A tilting welding table stands loose on the workshop floor on two of these feet, parallel and 530 mm apart between centres, so 600 are needed a year. Each carries an upright welded across its middle, 212 mm long along the foot and 64 mm deep, which starts 31 mm from the foot's inner edge; a floor pan butts against that edge. The stand weighs 125 kg and the work 200 kg, and the tilt drive can put 1,000 N m into the stand along the feet's length, which must not tip it.

Tipping sets the length. The weight is 325 × 9.81 = 3,190 N, so 1,000 N m moves the floor reaction 313 mm from the middle. A foot 670 mm long reaches 335 mm and holds it, but only with the work on the table. Empty, the stand weighs 125 × 9.81 = 1,226 N, and the same torque moves the reaction 816 mm, far past the tip. Below 179 kg of work a loose stand can tip, and to hold it empty a foot would have to be some 1,630 mm long. So the stand can't be left loose: each foot has a 14 mm hole on its centre line 30 mm from each end, for a 12 mm floor anchor, and the tilt drive stays off until all four anchors are tight. The empty stand's weight holds 1,226 × 0.335 = 411 N m, and the anchors at the lifting end hold the other 589 N m with 920 N, 640 mm from the far tip.

Flat bar in S235, 100 × 25 mm, is a stock section. It needs only sawing and the two anchor holes, and it welds to upright and pan without preparation. The 100 mm width takes the 31 mm in front of the upright and its 64 mm depth, with 5 mm left for a weld.

For strength I let one foot carry the whole 3,190 N at its tip, 229 mm beyond the upright. The section modulus is 100 × 25² / 6 = 10,400 mm³, so the stress is 70 MPa, under a third of yield. At an anchor hole the bar keeps 86 mm of its width, and with only 30 mm to the tip the stress there is 11 MPa.

The model, in build123d:

```python
"""Rail."""

from build123d import *

UP = (Align.CENTER, Align.CENTER, Align.MIN)
RAIL = (670, 100, 25)
ANCHOR_HOLE, ANCHOR_IN = 14, 30  # for 12 mm floor anchors; from the foot's ends to the holes' centres


def bar(length, w, h):
    with BuildPart() as part:
        Box(length, w, h, align=UP)
    return part.part


def make_rail():
    """The anchors keep the stand from tipping when the table is empty."""
    x = RAIL[0] / 2 - ANCHOR_IN
    with BuildPart() as part:
        add(bar(*RAIL))
        with Locations((-x, 0, 0), (x, 0, 0)):
            Cylinder(ANCHOR_HOLE / 2, RAIL[2], align=UP, mode=Mode.SUBTRACT)
    return part.part


result = make_rail()
```
